Something has to hold each card wing of a toy grasshopper to its wooden support, and a child has to be able to fit it cleanly.

The support offers one sloping pine face per wing, 10 mm long and 15 mm from ridge to foot. The wing is 0.4 mm card and weighs about 1 g, with its centre some 50 mm behind the support. Its root is flat, but a gentle bend begins above this face. At the face's rear corner by the ridge, the card stands 1.4 mm higher than the rest. At a point 1.5 mm in from the rear edge and 4.5 mm down from the ridge, that has fallen to 0.5 mm.

Nothing should stick out past the pine face. The toy shakes as it runs, in dry rooms. There is no drying time in the lesson plan. We need 60,000 a year.

No drying time and a surface that isn't quite flat suggest double-sided foam tape, cut on a steel-rule die. I use 1.5 mm foam, because it has to follow the card where it rises by 0.5 mm. In a 1 mm foam that would be half the thickness.

The pad is 8 × 10 mm, so it fits inside the 10 × 15 mm face with room for a child's aim. Its 8 mm side lies along the toy, and it belongs 0.5 mm from the face's front edge and foot, where the card rises over it by no more than 0.5 mm. In the middle of the face its rear upper corner would have to follow 0.8 mm, over half the foam, so the instructions must show it low and to the front. Its corners are rounded by 0.5 mm.

The load is tiny. A 1 g wing with its centre 50 mm away pulls with 0.01 × 50 = 0.5 N mm. On a section modulus of 10 × 8² / 6 = 107 mm³ that is about 0.005 MPa at the edge, so even hard shaking leaves a wide margin.

The model, in CadQuery:

```python
"""Wing pad."""

import cadquery as cq

WING_TAPE = 1.5
WING_PAD = (8.0, 10.0)
size = WING_PAD
thickness = WING_TAPE

pad = (
    cq.Workplane("XY")
    .box(*size, thickness, centered=(True, True, False))
    .edges("|Z")
    .fillet(0.5)
)

result = pad
```
